The motor of our cryocooler runs inside the helium circuit, and this sleeve is the pressure wall around it. Exhaust gas flows between sleeve and motor to cool it. The pressure is 8 bar in service and 19 bar at most.

The motor is 90 mm across. The sleeve sits between two plates whose faces are 98 mm apart. Each plate has a 97.92 mm spigot, one 12 mm and the other 9 mm long, with a 2.5 mm O-ring in a groove 3.4 mm wide, centred 4.2 mm from the face. Eight tie bolts outside the sleeve pull the plates together; their inner sides lie 55 mm from the axis. A gas pipe passes at 57 mm.

Outside is room air at 4 to 40 °C. Two people lift the whole machine by hand, so weight counts. 300 sleeves a year.

The tie bolts already hold the plates together, so the sleeve needs no flanges or threads. It is a plain tube, 98 mm long, clamped between the two faces.

I turn it from 6061-T6 tube to 104 mm outside and 98 mm inside. At 19 bar the 3 mm wall sees 1.9 × 50.5 / 3 = 32 MPa, against a yield of about 240. It weighs 0.25 kg, where the same sleeve in steel would weigh about 0.75 kg.

The bore runs straight through and fits both spigots. It leaves a 4 mm gap round the motor for the exhaust. Outside, the tie bolts are 3 mm away.

Each end of the bore opens to 99.7 mm over a 1.5 mm taper, which squeezes the O-ring as the sleeve slides on. The taper stops 1 mm before the O-ring's groove begins, so the seal rests on the full bore. The sleeve is anodised with its seal surfaces masked.

CAD program (CadQuery, mm):

```python
"""Motor housing."""

from math import radians, tan
import cadquery as cq

lead_l = 1.5
lead_h = lead_l * tan(radians(30))  # lead-in for O-rings
housing_d, housing_l = 104, 98
housing_bore = 98

result = (
    cq.Workplane("XZ")
    .polyline([
        (housing_d / 2, 0),
        (housing_d / 2, housing_l),
        (housing_bore / 2 + lead_h, housing_l),
        (housing_bore / 2, housing_l - lead_l),
        (housing_bore / 2, lead_l),
        (housing_bore / 2 + lead_h, 0),
    ])
    .close()
    .revolve(360, (0, 0, 0), (0, 1, 0))
)
```
